A research rover's welded frame needs a flat member between its side rails, above the wheels' vertical guide poles. Datum: the member's middle, x along it, y away from the wheel.

- Side rails: inner faces at x = ±305.
- Posts, 30 mm square, are welded underneath at x = ±70.
- Guide poles at (±120, 0): 10 mm spigots from below, held by screws from above. Springs of 38.6 mm outside diameter press on the underside round them.
- Foam stops, 18 mm across, strike the underside at (±288, -33).
- M5 screws from above at (±16, 0), (±200, 0), (±235, 34) and (±282, 55), for decks, tray and batteries.
- Laden, each pole pushes up with 110 N. As an overload, a wheel at full travel gives 600 N a pole and 500 N a stop, and each post brings in up to 48 N m. A slight set is then acceptable.
- Indoor use. Four a year, all alike.

Everything here lies in one plane, so I cut the bar from 6 mm S235 plate by laser, with no bends. The body is 30 mm wide, like the posts. It swells to 39 mm discs over the springs and grows rounded ears for the screws that lie off the axis. Its ends widen to y = -42 over the foam stops, which also gives 57 mm of weld on each rail.

The plate is thick enough to tap M5 directly, so no nuts are needed. The 10 mm pole seats are drilled and reamed after welding, because heat moves them.

The rails hold the bar 185 mm from each pole. Merely resting on them, it would see 110 x 185 / 150 = 136 MPa laden, at its middle screw holes. In the overload pole and posts put 575 N on the nearer rail, and with welded ends about half of 575 x 185 bends the bar at the post: 300 MPa. That is over yield; the set is to be tested. Red powder coat protects it.

CAD program (build123d, mm):

```python
"""Cross bar."""

from build123d import *

FRAME_W = 670
RAIL_W = 30
PLATE_T = 6
BAR_W = 30
EAR_X, EAR_Y, EAR_R, BAR_SCREW_X = 282, 55, 12, 200
INNER_X = FRAME_W / 2 - RAIL_W
WHEELBASE, TRACK = 750, 560
BELT_C = 160
POLE_X = TRACK / 2 - BELT_C
POLE_Y = 65
POLE_SPIGOT = 10
SEAT_D = 39
BUMP_PAD_D = 18
BUMP_PAD_X = 8
BUMP_PAD_Y = 32
MODULE_X = 148
MODULE_Y = -408
CAGE = 240
HOLD_SCREW = 12
HOLD_REAR_X = 235
HOLD_TAB_R = 8
BAR_Y = [-WHEELBASE / 2 - POLE_Y, -WHEELBASE / 2 + POLE_Y, WHEELBASE / 2 - POLE_Y, WHEELBASE / 2 + POLE_Y]
HOLD_INNER, HOLD_REAR = (MODULE_X - CAGE / 2 - HOLD_SCREW, BAR_Y[0]), (HOLD_REAR_X, MODULE_Y + CAGE / 2 + HOLD_SCREW)
LOW = (Align.CENTER, Align.CENTER, Align.MIN)
CUT = Mode.SUBTRACT


def rounds(points, d, z0, z1, mode=CUT):
    """Upright holes, or with Mode.ADD bosses, from z0 to z1."""
    with Locations(*[(x, y, min(z0, z1)) for x, y in points]):
        Cylinder(d / 2, abs(z1 - z0), align=LOW, mode=mode)


BAR_TAB_Y = HOLD_REAR[1] - BAR_Y[1]
BAR_TAPPED = [(s * x, y) for s in (-1, 1) for x, y in ((HOLD_INNER[0], 0), (BAR_SCREW_X, 0), (HOLD_REAR_X, BAR_TAB_Y), (EAR_X, EAR_Y))]
BAR_POLES = [(-POLE_X, 0), (POLE_X, 0)]
STRIKER_X, STRIKER_Y = TRACK / 2 + BUMP_PAD_X - BUMP_PAD_D / 2, POLE_Y - BUMP_PAD_Y + BUMP_PAD_D / 2  # the bar's ends widen over the bump pads and are welded to the rails all along

with BuildPart() as bar:
    with BuildSketch() as outline:
        Rectangle(2 * INNER_X, BAR_W)
        with Locations((-EAR_X, EAR_Y / 2), (EAR_X, EAR_Y / 2)):
            SlotCenterToCenter(EAR_Y, 2 * EAR_R, rotation=90)
        with Locations((-HOLD_REAR_X, BAR_TAB_Y / 2), (HOLD_REAR_X, BAR_TAB_Y / 2)):
            SlotCenterToCenter(BAR_TAB_Y, 2 * HOLD_TAB_R, rotation=90)
        with Locations(*[(s * (STRIKER_X + INNER_X) / 2, -STRIKER_Y / 2) for s in (-1, 1)]):
            Rectangle(INNER_X - STRIKER_X, STRIKER_Y)
        fillet([v for v in outline.vertices() if abs(abs(v.Y) - BAR_W / 2) < 0.01 and abs(v.X) < INNER_X - 1], 5)
        fillet([v for v in outline.vertices() if abs(v.Y + STRIKER_Y) < 0.01 and abs(v.X) < INNER_X - 1], BUMP_PAD_D / 2)
        with Locations(*BAR_POLES):  # the springs bear here
            Circle(SEAT_D / 2)
    extrude(amount=PLATE_T)
    rounds(BAR_TAPPED, 5, 0, PLATE_T)
    rounds(BAR_POLES, POLE_SPIGOT, 0, PLATE_T)  # H7, reamed in line with the lugs after welding

result = bar.part
```
